We need a removable hood for an electrical box on the flank of a lift column, 80 a year. Measure outward from the column's flank, and up and sideways from the box's middle. A fixed tray closes the box's back, top and floor; it is 209 deep and 470 high. Its flanges face outward at 148.5 from the flank and have M3 threads at ±77.5 sideways and ±223 up.

Inside, a servo drive stands 95 out. A 120 mm fan, 25 thick, with holes 105 apart, must blow through the hood 105 above the middle. A bought finger guard, 5 thick, covers its outlet from outside, under the same M4 button screws. An M4 earth stud belongs 190 below the middle. The front wall needs three M4 fixing points, 25 from the flank, at heights 93, -15 and -123. Loaded pallets pass from 186 mm out, in a dusty warehouse.

The tray already closes top and floor, so the hood can be a simple U with two bends and no welded corners: 215 deep, 150 out and 470 high. I cut it by laser from 1.5 mm DC01, fold it and powder coat it, leaving the earth point bare. It clears the tray's edges by 1.5 mm on each side and stays 36 mm short of the pallets; the fan's guard and its screw heads stand 7 mm further out and leave 29 mm.

Four M3 screws through the outer face hold it, so a technician has it off without touching the tray. The fan's outlet is nine slots, 7 wide at 11 mm pitch, cut to a circle of 108 mm. They give about 56 cm² and leave 4 mm bars, and cost only laser time. The fan reaches in to 123.5 mm, which leaves 28.5 mm to the drive.

A 1.5 mm wall is too thin for M4 threads, so the three front points are Ø5.4 holes for clinch nuts. The earth stud is pressed into a Ø4 hole.

The model, in FreeCAD:

```python
"""Drive hood. The origin lies on the column's flank at the box's middle; x points up, y outward, and the front wall is at -z."""

import math
import FreeCAD as App
import Part
from FreeCAD import Vector

X, Y, Z = Vector(1, 0, 0), Vector(0, 1, 0), Vector(0, 0, 1)
CLEARANCE = {2: 2.4, 3: 3.4, 4: 4.5, 5: 5.5, 6: 6.6, 8: 9, 10: 11, 12: 13.5}


def corners(u, v):
    """The four corners of a centred rectangle."""
    return [(a * u / 2, b * v / 2) for a in (-1, 1) for b in (-1, 1)]


def rod(at, way, d, length):
    return Part.makeCylinder(d / 2, length, Vector(*at), way)


def clear(m, at, way, depth):
    return rod(at, way, CLEARANCE[m], depth)


def oblong(u0, u1, v0, v1, radius, y0, y1):
    """A rounded rectangle in the x-z plane, extruded from y0 to y1."""
    block = Part.makeBox(u1 - u0, y1 - y0, v1 - v0, Vector(u0, y0, v0))
    upright = [e for e in block.Edges if abs(e.CenterOfMass.y - (y0 + y1) / 2) < 0.01]
    return block.makeFillet(radius, upright)


def bent_block(length, out, deep, radius):
    """A block from y = 0 to out, centred on x and z, with its two outward edges along x rounded."""
    block = Part.makeBox(length, out, deep, Vector(-length / 2, 0, -deep / 2))
    bends = [e for e in block.Edges if abs(e.CenterOfMass.x) < 0.01 and abs(e.CenterOfMass.y - out) < 0.01]
    return block.makeFillet(radius, bends)


CLINCH = {3: (4.2, 6.3, 1.5), 4: (5.4, 7.9, 2)}  # hole, body and height of a clinch nut

# the lower box on a column's flank
LOW, HIGH = 670, 1140
DEEP = 215
FAN = 105
SCREWS = 155
BOX_OUT = 150
BOX_SHEET = 1.5
FAN_SCREWS = corners(105, 105)
FRONT_SCREWS = [(25, 93 - 108 * k) for k in range(3)]  # in the front wall of the drive's hood
EARTH_UP = 45

length = HIGH - LOW
face = BOX_OUT - BOX_SHEET
hood_screws = corners(SCREWS, length - 24)
earth_level = EARTH_UP - length / 2

# sheet folded along x
outside = bent_block(length, BOX_OUT, DEEP, 2 * BOX_SHEET)
inside = bent_block(length, face, DEEP - 2 * BOX_SHEET, BOX_SHEET)
hood = outside.cut(inside)

extra = [rod((z, y, -DEEP / 2), Z, CLINCH[4][0], BOX_SHEET) for y, z in FRONT_SCREWS]

holes = [clear(3, (z, face, x), Y, BOX_SHEET) for x, z in hood_screws]
holes += [clear(4, (FAN + u, face, v), Y, BOX_SHEET) for u, v in FAN_SCREWS]
holes.append(rod((earth_level, face, 0), Y, 4, BOX_SHEET))

slots = []
for u in range(-44, 45, 11):
    v = math.sqrt(54**2 - u * u)
    slots.append(oblong(FAN + u - 3.5, FAN + u + 3.5, -v, v, 3, face - 1, face + 3))

result = hood.cut(slots + holes + extra)
Part.show(result)
```
